Design the coil for one tooth of a twelve-tooth servo stator. The drive's voltage sets it at 35 turns. It carries 4.5 A continuously and 13.5 A for 3 s, and is potted in epoxy.

From the motor's axis, the insulated tooth offers a winding length from 24.75 mm radius, or 24.54 mm over its ends, to 33.9 mm. It is 7 mm wide with corners of about 1 mm radius. The core is 43 mm long, and the insulation's crowns stand 3.3 mm beyond each end.

Neighbouring teeth stand at 30 degrees with equal coils, and a 2 mm winding needle must still pass between finished ones. The end turns must stay within 8 mm of the core's end, where a connection board lies. Both wire ends leave at the rear at 35 mm radius, one in line with the tooth and one 13 degrees round, counterclockwise seen from the rear. They reach 10.2 mm beyond the core. We use 240,000 a year.

Copper area is what keeps this coil cool, and the needle's path is what limits it. With 0.75 mm enamelled wire at a pitch of 0.84 mm, finished coils stand 2.1 mm apart. In the same layout, 0.8 mm wire at 0.89 mm would leave 1.9 mm and stop the needle. The current density is 4.5 / 0.442 = 10.2 A/mm², which relies on the potting to carry the heat away.

The 35 turns lie in five nested layers, each in the grooves of the one below. The outer layers are shorter and stay toward the tooth's root, where the slot is wider.

The wire runs straight along the slot and moves on by half a row over each end of the tooth. Layers there are spaced at 0.94 mm, so five take 4.7 mm and end within the 8 mm allowed. Both ends turn up with 0.9 mm bends and stand straight for the board.

The part in CadQuery (millimetres):

```python
"""Stator coil. The origin is on the motor's axis at the middle of the core's length; x runs out along the tooth and z to the rear."""

from math import copysign, cos, radians, sin, tan
import cadquery as cq

SLOTS = 12
STATOR_BORE = 46.5
STACK_L = 43
TOOTH_W = 6
TIP_BACK = STATOR_BORE / 2 + 1
WIRE_D, WIRE_PITCH, HEAD_PITCH = 0.75, 0.84, 0.94  # room for IEC 60317-13 grade 2 wire, 0.834 over its enamel at most
LAYER_ROWS = ((9, 0), (0, 9.5), (9.5, 1), (4, 9), (9, 8.5))  # each layer's first and last row, counted from the tooth's tip
CORNER_STEP = WIRE_PITCH / 4
LEAD_AT = 35
LEAD_ANGLES = (0, 13)
LEAD_R = 0.9
LINER_T = 0.5
LINER_OVER = 2.3
CROWN_R = 1
CROWN_W, CROWN_H = TOOTH_W + 2 * LINER_T, LINER_OVER + CROWN_R
END_TURN_H = CROWN_H + len(LAYER_ROWS) * HEAD_PITCH
BOARD_T = 1.6
LEAD_PROUD = 0.6
LEAD_TIP = STACK_L / 2 + END_TURN_H + BOARD_T + LEAD_PROUD


def turned(point, angle):
    x, y, a = *point, radians(angle)
    return x * cos(a) - y * sin(a), x * sin(a) + y * cos(a)


def polar(radius, angle):
    return turned((radius, 0), angle)


def at_height(points, z):
    return [cq.Vector(*p, z) for p in points]


def coil_ends(tooth):
    """Start and finish of the coil on that tooth."""
    return [polar(LEAD_AT, angle + 360 / SLOTS * tooth) for angle in LEAD_ANGLES]


def wire_place(layer, row):
    """How far along the tooth a wire lies, how far beside it, and how far from the stack's middle it crosses an end."""
    return (TIP_BACK + LINER_T + (row + 0.5) * WIRE_PITCH, CROWN_W / 2 + (0.5 + layer * cos(radians(30))) * WIRE_PITCH,
            STACK_L / 2 + CROWN_H + (layer + 0.5) * HEAD_PITCH)


def coil_corners():
    """The wire's path as (corner, bend radius, step along the tooth in that bend); it moves on by half a row over each end of the tooth."""
    runs = [(layer, first + (k if last > first else -k) / 2)
            for layer, (first, last) in enumerate(LAYER_ROWS) for k in range(round(2 * abs(last - first)) + 1)]
    (start, finish), (x, _, z), step = coil_ends(0), wire_place(*runs[0]), -CORNER_STEP
    corners = [((*start, LEAD_TIP), 0, 0), ((*start, z), LEAD_R, 0), ((x - step, 0, z), LEAD_R, 0)]
    for k, ((layer, row), (next_layer, next_row)) in enumerate(zip(runs, runs[1:] + runs[-1:])):
        way, (x, y, z) = 1 if k % 2 else -1, wire_place(layer, row)
        onward, radius = (x, way * y, way * wire_place(next_layer, row)[2]), y - CROWN_W / 2 + CROWN_R
        corners.append(((x - step, way * y, -way * z), radius, step))
        if next_row == row:  # it bows aside and back as it climbs to the next layer
            corners.append((onward, radius + HEAD_PITCH, step))
            step = -step
        else:
            step = copysign(CORNER_STEP, next_row - row) if abs(next_row - row) < 1 else 0
            corners.append((onward, radius, step))
    crown = STACK_L / 2 + CROWN_H
    corners[-1:] = [((x, y, crown), LEAD_R, 0), ((*finish, crown + 2 * LEAD_R), LEAD_R, 0), ((*finish, LEAD_TIP), 0, 0)]
    return [(cq.Vector(*corner), radius, cq.Vector(step, 0, 0)) for corner, radius, step in corners]


def coil_bends():
    """Each bend as (where it begins, where it ends, heading before, heading after, radius)."""
    corners, bends = coil_corners(), []
    for (last, _, last_step), (corner, radius, step), (following, *_) in zip(corners, corners[1:], corners[2:]):
        before, after = (corner - last - last_step).normalized(), (following - corner - step).normalized()
        setback = radius * tan(before.getAngle(after) / 2)
        bends.append((corner - before * setback, corner + step + after * setback, before, after, radius))
    return bends


start, finish = at_height(coil_ends(0), LEAD_TIP)
here, wire = start, []
for begin, end, before, after, radius in coil_bends():
    wire.append(cq.Edge.makeLine(here, begin))
    axis = before.cross(after)
    if rise := round((end - begin).dot(axis), 3):
        corner = cq.Wire.makeHelix(WIRE_PITCH, CORNER_STEP, radius, lefthand=rise < 0)
        place = cq.Plane(origin=begin + after * radius, xDir=after * -1, normal=axis * rise)
        wire.extend(corner.moved(place.location).Edges())
    else:
        wire.append(cq.Edge.makeTangentArc(begin, before, end))
    here = end
wire.append(cq.Edge.makeLine(here, finish))
path = cq.Wire.combine(wire, 1e-6)[0]

result = (
    cq.Workplane("XY", origin=start.toTuple())
    .circle(WIRE_D / 2)
    .sweep(path, isFrenet=True, transition="transformed")
)
```
